Inside a benchtop pump, this part carries a NEMA 23 stepper motor (56.4 mm square, 1.05 kg, pilot 38.1 mm across and 1.6 mm high, four M4 screws on a 47.14 mm square) and, on its front, the plate that holds the pump head. From the shaft axis, the plate's four M4 screws lie 32.5 mm to each side, 2 and 36 mm up, its centring sleeve, 38.16 mm over its ribs, reaches 1.2 mm in, and the steel floor lies 51.5 mm down, with 4.5 mm holes 36 mm to each side, 16 and 40 mm behind the plate's seat. The motor drives a load of 1 N m, two hands may push the head up or down with 50 N each at 57 mm in front of that seat, and 3,000 a year are needed for this dry space.

Motor and plate must share one centre, so both enter the same 38.2 mm hole. The motor's pilot takes 1.6 mm of its depth and the sleeve 1.2 mm, which fits in 3 mm sheet with 0.2 mm to spare.

One L of galvanised steel, laser-cut and bent once, needs no tool of its own at 3,000 a year, and the zinc is enough in a dry case. The foot runs 50 mm back under the motor, whose underside is 23 mm above the floor.

The hands' push gives 100 N × 57 mm = 5.7 N m. Beside the large hole 41 mm of width is left, so the stress is 5,700 / (41 × 3² / 6) = about 93 MPa, which steel bears even without the motor's flange to help.

The twelve screw holes are 5.4 mm, for pressed-in M4 nuts. Each screw is then driven from one side, with no nut to hold behind the sheet. The 90 mm width leaves 6.3 mm of metal outside the foot's holes.

The part in build123d (millimetres):

```python
"""Motor bracket. Ties motor and mounting plate to the floor.

The origin is the whole pump's: x to the right seen from the front, y to the back, z up from the bench.
The shaft axis lies at x = -26, z = 59, the plate's seat at y = 26 and the steel floor's top at z = 7.5.
"""

from math import radians, tan
from build123d import *

def pair(x, y):
    return [(x, y), (-x, y)]


FOOT = 6
HEAD_X = -26
AXIS_Z = 59
SHEET = 1.5
BRACKET_T = 3
CLINCH_HOLE = 5.4
FLOOR_Z = FOOT + SHEET
BRACKET_Y, BRACKET_W, BRACKET_TOP, BRACKET_FOOT = 26, 90, 105, 50
BRACKET_SCREWS = [(HEAD_X + x, y) for x, y in pair(36, 42) + pair(36, 66)]
MOTOR_HOLES = 47.14
MOTOR_PILOT = 38.1
MOTOR_SCREWS = pair(MOTOR_HOLES / 2, MOTOR_HOLES / 2) + pair(MOTOR_HOLES / 2, -MOTOR_HOLES / 2)
PLATE_T = 4.5
PLATE_WELLS = pair(32.5, 2) + pair(32.5, 36)
PILOT_HOLE = MOTOR_PILOT + 0.1
HEAD = Plane((HEAD_X, -PLATE_T, AXIS_Z), (1, 0, 0), (0, -1, 0))
CUT = Mode.SUBTRACT


def slab(shape, z0, z1, taper=0, on=Plane.XY):
    """The shape extruded from z0 to z1, narrowing on the way by the taper."""
    with BuildPart() as p:
        with BuildSketch(on.offset(z0)):
            add(shape)
        extrude(amount=z1 - z0)
        if taper:
            walls = lambda s: [f for f in s.faces() if abs(f.normal_at().dot(on.z_dir)) < 0.5]
            add([s.draft(walls(s), on.offset(z0), taper if z1 > z0 else -taper) for s in p.solids()], mode=Mode.REPLACE)
    return p.part


def posts(d, z0, z1, at=((0, 0),), taper=0, on=Plane.XY):
    with BuildPart() as p:
        with BuildSketch(Plane.XZ):
            Polygon((0, z0), (d / 2, z0), (d / 2 - abs(z1 - z0) * tan(radians(taper)), z1), (0, z1), align=None)
        revolve(axis=Axis.Z)
    return [on.location * Pos(*place) * p.part for place in at]


def bent(points, t):
    """The section of a sheet whose outside runs anticlockwise through the points; inner radius t."""
    with BuildSketch() as s:
        with BuildLine():
            FilletPolyline(*points, radius=2 * t)
            offset(amount=t, side=Side.LEFT)
        make_face()
    return s.sketch


def bracket_holes():
    """About the motor's axis: the NEMA 23 pilot, and nuts for motor and mounting plate."""
    with BuildSketch() as s:
        Circle(PILOT_HOLE / 2)
        with Locations(*MOTOR_SCREWS, *PLATE_WELLS):
            Circle(CLINCH_HOLE / 2)
    return s.sketch


with BuildPart() as p:
    section = bent([(BRACKET_Y, BRACKET_TOP), (BRACKET_Y, FLOOR_Z), (BRACKET_Y + BRACKET_FOOT, FLOOR_Z)], BRACKET_T)
    add(slab(section, HEAD_X - BRACKET_W / 2, HEAD_X + BRACKET_W / 2, on=Plane.YZ))
    add(slab(bracket_holes(), 0, -40, on=HEAD), mode=CUT)
    add(posts(CLINCH_HOLE, 0, 12, BRACKET_SCREWS), mode=CUT)

result = p.part
```
